- One of seven level hoops round the square basket of a honey extractor. They hold the upright wires against the outward push of four spinning combs.
- Datum: the basket's axis. The outer faces of the uprights lie 199.5 mm from it on all four sides, and are welded to the hoop. Corner uprights are welded on two opposite sides, 190 mm from the middle of the side, and need a straight stretch there.
- The drum's wall is at radius 299.4 mm; stay at least 10 mm clear of it.
- Worst hoop: 135 N outward, spread along each side, on all four sides at once.
- Honey and rinse water; food contact.
- 10,500 a year.

A square ring pushed outward on every side bends most at its corners: 135 × 404 / 12 = 4,550 Nmm. In 5 mm rod that is 370 MPa. Drawn 304 wire with a yield of 500 carries it, and 4.5 mm rod would not, at about 510. The wire must not be annealed.

With the uprights at 199.5 mm, the rod's centreline makes a square of 404 mm. The corners are bent to a radius of 10 mm. That keeps the sides straight out to 192 mm, past the corner uprights, and the corners reach 284 mm, 15 mm from the wall.

The ends have to be butt welded somewhere, and the weld softens the wire. I place it 125 mm from the middle of a side, near the point where the bending changes sign. The moment there is about 7% of the corner's.

The hoop is bent on a wire bender and passivated after welding.

CAD program (CadQuery, mm):

```python
"""Basket hoop. Lies round the uprights and takes the combs' outward load; its ends are butt welded."""

import cadquery as cq

HALF = 202
CORNER_R = 10
ROD = 5
BUTT_X = 125  # from the middle of a face, where the hoop bends least
d = ROD
r = CORNER_R
straight = HALF - r

path = (
    cq.Workplane("XY")
    .moveTo(BUTT_X, -HALF)
    .lineTo(straight, -HALF)
    .tangentArcPoint((r, r))
    .lineTo(HALF, straight)
    .tangentArcPoint((-r, r))
    .lineTo(-straight, HALF)
    .tangentArcPoint((-r, -r))
    .lineTo(-HALF, -straight)
    .tangentArcPoint((r, -r))
    .lineTo(BUTT_X - 0.1, -HALF)
)

result = cq.Workplane("YZ", origin=(BUTT_X, -HALF, 0)).circle(d / 2).sweep(path)
```
